A robot's column turns a little more than once and must then be stopped. A lug on the column pushes a part that hangs in the base. The part gives way until its lower end meets a buffer, and there it must hold. Left alone, it has to return upright.

Zero is the level axle it hangs on, a hardened pin of 20 mm that points at the column's axis.

- The lug's underside passes 141 mm above the axle; the rest of the column passes 185 mm above it.
- The buffers are centred 101 mm below the axle, one on each side.
- The part hangs in a slot that is 52 mm wide along the axle. The floor is 205 mm below.
- It swings up to 29° each way.

At the drive's peak the lug pushes with 32 kN, square to the axle and 151 mm up the part. Dusty hall. 300 a year.

This is a lever on an axle, and bending sizes it. It is turned from tempered 42CrMo4 bar, which yields at about 650 MPa in this size.

The upper arm is 40 mm across and reaches 178 mm, so it overlaps the lug by 37 mm when upright and passes under the rest of the column. From 45 mm down to 20 mm above the axle it widens to 50 mm, because the cross hole weakens it there. The thin end of that cone is the worst section: 32,000 x 106 / 6,283 = 540 MPa.

The tail keeps the full 50 mm, which leaves 1 mm on each side in the slot. It runs down to 166 mm, well past the buffers. It also outweighs the upper arm about the axle, so the pin hangs upright without a spring. The cross hole is 20.5 mm, to turn freely on the axle.

The model, in build123d:

```python
"""Stop pin."""

from typing import NamedTuple
from build123d import *

PITCH = {3: 0.5, 4: 0.7, 5: 0.8, 6: 1, 8: 1.25, 10: 1.5, 12: 1.75, 16: 2, 20: 2.5, 24: 3}  # ISO 261
FINE = 1.5  # pitch of oil ports and cable glands
NIPPLE_THREAD = 10
NIPPLE_PITCH = 1
CLEARANCE = {3: 3.4, 4: 4.5, 5: 5.5, 6: 6.6, 8: 9, 10: 11, 12: 13.5, 16: 17.5, 20: 22, 24: 26}  # ISO 273
SPOT_FACE = {5: 10, 6: 11, 8: 15, 10: 18, 12: 20, 16: 26, 18: 26, 24: 48}  # DIN 974
LEAD_IN = 0.8  # chamfer at the mouth of a seat
WAYS = {"+X": (1, 0, 0), "-X": (-1, 0, 0), "+Y": (0, 1, 0), "-Y": (0, -1, 0), "+Z": (0, 0, 1), "-Z": (0, 0, -1)}


def facing(way, x=0, y=0, z=0):
    """The plane through a point whose normal points that way."""
    return Plane((x, y, z), (0, 1, 0) if "X" in way else (1, 0, 0), WAYS[way])


def broken(profile, edge=0.5):
    """A turned outline (r, z), anticlockwise, with its outer corners chamfered; a third number is that corner's own chamfer."""
    points = []
    for before, corner, after in zip([profile[-1], *profile], profile, [*profile[1:], profile[0]]):
        a, p, b = (Vector(*q[:2]) for q in (before, corner, after))
        size = corner[2] if len(corner) > 2 else edge
        back, on = (a - p).normalized(), (b - p).normalized()
        if size and p.X > 0 and on.cross(back).Z > 0.9:
            points += [tuple(p + back * size)[:2], tuple(p + on * size)[:2]]
        else:
            points.append(corner[:2])
    return points


def turned(profile, edge=0.5, plane=Plane.XY):
    """The solid of revolution of an outline (r, z) about the plane's normal."""
    with BuildPart() as part:
        with BuildSketch(Plane.XZ):
            Polygon(*broken(profile, edge), align=None)
        revolve(axis=Axis.Z)
    return part.part if plane is Plane.XY else part.part.moved(plane.location)


class Holes(NamedTuple):
    """Like holes that start on a plane whose normal points out of the metal."""

    plane: Plane
    spots: list
    size: float  # thread, or the diameter of a plain or reamed hole or of a seat
    depth: float
    kind: str = "tapped"  # tapped, tapped through, clear, plain, plain through, reamed, reamed blind, seat
    sunk: float = 0  # height of a counterbore or spot face above the plane
    sunk_d: float = 0
    fine: bool = False

    @property
    def pitch(self):
        return (NIPPLE_PITCH if self.size == NIPPLE_THREAD else FINE) if self.fine else PITCH[self.size]

    @property
    def core(self):
        return round(self.size - self.pitch, 1)

    @property
    def d(self):
        return CLEARANCE[self.size] if self.kind == "clear" else self.size

    @property
    def drilled(self):
        return self.depth + (3 * self.pitch if self.kind == "tapped" else 0)

    @property
    def through(self):
        return self.kind in ("clear", "reamed") or "through" in self.kind

    @property
    def overrun(self):
        """How far the tap goes past a through hole."""
        return 2 * self.pitch if self.kind == "tapped through" else 0

    @property
    def head_room(self):
        return self.sunk_d or SPOT_FACE[self.size]

    def places(self, lift=0):
        return [self.plane.location * Pos(x, y, lift) for x, y in self.spots]

    def opposite(self, depth, kind="clear", **more):
        """The holes in line with these in the piece that lies on them, which is so thick."""
        return Holes(self.plane.offset(depth), self.spots, self.size, depth, kind, **more)

    def outline(self):
        r = self.d / 2
        floor = [(0, -self.drilled), (self.core / 2, -self.drilled), (self.core / 2, -self.depth)] if self.kind == "tapped" else [(0, -self.depth)]
        mouth = [(r, -LEAD_IN), (r + LEAD_IN, 0)] if self.kind == "seat" else [(r, 0)]
        above = [(self.head_room / 2, 0), (self.head_room / 2, self.sunk)] if self.sunk else []
        return [*floor, (r, -self.depth), *mouth, *above, (0, self.sunk)]

    def threads(self):
        return [thread(self.size, a.position, b.position, pitch=self.pitch) for a, b in zip(self.places(), self.places(-self.depth))] if "tapped" in self.kind else []


def cutters(*sets):
    return [tool.moved(place) for holes in sets for tool in [turned(holes.outline(), 0).solid()] for place in holes.places()]


def bore(*sets):
    """Takes sets of holes out of the part that is being built."""
    add(cutters(*sets), mode=Mode.SUBTRACT)


def thread(d, start, end, male=False, pitch=None):
    return {"male": male, "d": d, "pitch": pitch or PITCH[d], "from": list(start), "to": list(end)}


STOP_PIN_D = 40
STOP_PIN_SPAN = (-166, 178)
STOP_AXLE = 20
STOP_TAIL_D = 50


def drilled(profile, *holes):
    """A turned piece with holes."""
    with BuildPart() as part:
        add(turned(profile))
        bore(*holes)
    return part.part


STOP_PIN = [(0, STOP_PIN_SPAN[0]), (STOP_TAIL_D / 2, STOP_PIN_SPAN[0], 3), (STOP_TAIL_D / 2, 20), (STOP_PIN_D / 2, 45), (STOP_PIN_D / 2, STOP_PIN_SPAN[1], 3), (0, STOP_PIN_SPAN[1])]
STOP_PIN_HOLE = Holes(facing("+X", STOP_TAIL_D / 2), [(0, 0)], STOP_AXLE + 0.5, STOP_TAIL_D, "plain through")

result = drilled(STOP_PIN, STOP_PIN_HOLE)
```
